Inside a hollow robot joint, cables of 2.5 to 4 mm come up out of a turning tube and bend outward over a circuit board. They need a fixed surface that keeps them off the board and off the encoder ring. Three M3 standoffs rise 8 mm from the board on a 47 mm circle, 120° apart. The tube is 16 mm outside and 13 mm inside, and the ring on its end is 22 mm across; both stop 3 mm below the standoffs' tops. A power plug lies on the board 14 to 25 mm from the axis, midway between two standoffs, and must stay free to come out. The cables pull with a few newtons. 120 a year.

A full disc would bury the plug, so the plate is a ring with three arms, one to each standoff. The gap between two arms lies over the plug.

The centre hole is 18 mm. Cables from the 13 mm bore pass freely, while the plate still overlaps the 22 mm encoder ring by 2 mm on each side, so a loop of cable can't drop onto it. The ring is 28 mm outside, which leaves a band 5 mm wide. The arms are 9 mm wide with round ends and have 3.4 mm holes on the 47 mm circle.

With only a few newtons to carry over a 23.5 mm arm, 1.5 mm of 5052 aluminium is ample. The plate is flat and needs no bending or threads, but it doesn't come off the laser complete. The cables bend over the rims of the hole and the ring and rub there as the joint turns. A raw cut edge would wear through their sheaths, so the centre hole and the whole outline are rounded to 0.5 mm, on both faces, before the plate is fitted. The three screw holes stay square: no cable rubs there, and the screw heads keep their full seat.

The model, in build123d:

```python
"""Small cable plate."""

import math
from types import SimpleNamespace as Sizes
from build123d import *

CLEAR = {2.5: 2.9, 3: 3.4, 4: 4.5, 5: 5.5, 6: 6.6, 8: 9, 10: 11, 12: 13.5, 16: 17.5}  # ISO 273 medium
STANDOFF = 8
BOARD = 1.6
CABLE_PLATE = 1.5
RIM_ROUND = 0.5  # on the edges that the cables rub on
REAR_BEARING_W = 7
TUBE_BEARING_W = 4
HEAD = Sizes(deep=4, wide=6, high=6.5, gap=0.5)  # an encoder's read head, and its gap to the ring
INPUT_COVER = Sizes(t=3, pilot=1.5, cord=1.5, groove=(1.2, 2.1))  # closes the reducer toward the motor
CARRIER = Sizes(wall=2.5, skirt=5, web=4, pilot=3, land=30, filler=1.5, post=7, head=8, dowel=(2, 10), dowels=(60, 300), screws=100)  # centres brake and board, and cools the bridge
XT30 = Sizes(name="XT30", w=10.2, h=5.2, pitch=5, hole=1.9, body=(4, 8.1), nose=14.1, plug=18.2, tail=22, amps=30, grams=1)


def joint_size(**sizes):
    """A joint cartridge, with its stations along the axis, from the output face inward."""
    j = Sizes(**sizes)
    j.back = j.body_end - INPUT_COVER.t
    j.stack0 = j.body_end + j.winding + 4
    j.stack1 = j.stack0 + j.stack
    j.wall0 = j.stack1 + j.winding + 1.5
    j.brake0 = j.wall0 + REAR_BEARING_W + 1
    j.brake1 = j.brake0 + j.brake_w
    j.web, j.board0 = j.brake1 + CARRIER.web, j.brake1 + STANDOFF
    j.plate0 = j.board0 + BOARD + STANDOFF
    j.set_z, j.steady0 = (j.body_end + 2 + j.stack0) / 2, j.stack1 - TUBE_BEARING_W - 3
    j.hub_d, j.brake_seat, j.tube_seat = j.rotor_bore + 6, j.bearing[0] - 1, j.steady[0] + 1
    j.motor_ring, j.output_ring = j.brake_seat + 7, j.tube[0] + 6
    j.motor_head, j.output_head = (ring_d / 2 + HEAD.gap + HEAD.deep / 2 for ring_d in (j.motor_ring, j.output_ring))  # radii of the heads' middles
    return j


SMALL = joint_size(name="Small", frame=20, ratio=100, rated=64, peak=107, outside=98, flange=90, flange_t=9, seat=18, ring=9, body=76, body_end=34, out_d=58, bore=21, stub=28, stub_end=51.5, dowel=(3, 8, 135),
                   flange_bolts=(3, 8, 83, 16), out_bolts=(4, 8, 42, 16), case_bolts=(2.5, 4, 70.5, 16), brake_bolts=(3, 3, 47, 20), pad=8, spot=8, set_screw=(3, 6),
                   stator=60, stack=18, winding=4, air_gap=43, rotor_bore=33, torque=0.9, amps=10, case=65, bearing=(25, 37), brake_d=55, brake_w=11, brake_nm=1, tube=(16, 1.5), steady=(17, 23), plate="Small", board_d=72, lead=2.5, lead_hole=1.75,
                   seal=(38, 7), port=(6, 29), cooled=False, tail=(2.15, 5), socket=XT30, outlet=(19.5, -13), signal=((26, -10.5), (30.5, -2)), grams=(590, 160, 75, 190, 60, 140))


def circle(d, count, z=0, start=0):
    """Points on a bolt circle."""
    turns = [math.radians(start + 360 * k / count) for k in range(count)]
    return [(d / 2 * math.cos(t), d / 2 * math.sin(t), z) for t in turns]


def bolt_circle(bolts, z=0, start=None):
    """Points of a (thread, count, diameter, length) circle, which straddles the x axis."""
    return circle(bolts[2], bolts[1], z, 180 / bolts[1] if start is None else start)


j = SMALL

reach = j.brake_bolts[2] / 2
with BuildPart() as plate:
    with BuildSketch():
        Circle(j.tube[0] / 2 + 6)
        with PolarLocations(reach / 2, 3, 60):
            SlotCenterToCenter(reach, 9)
        Circle(j.tube[0] / 2 + 1, mode=Mode.SUBTRACT)
    extrude(amount=CABLE_PLATE)
    rims = plate.edges().group_by(Axis.Z)
    fillet(rims[0] + rims[-1], RIM_ROUND)  # centre hole and outline, on both faces
    with BuildSketch():  # the screw holes come after, and stay square under the heads
        with Locations(*bolt_circle(j.brake_bolts)):
            Circle(CLEAR[3] / 2)
    extrude(amount=CABLE_PLATE, mode=Mode.SUBTRACT)

result = plate.part
```
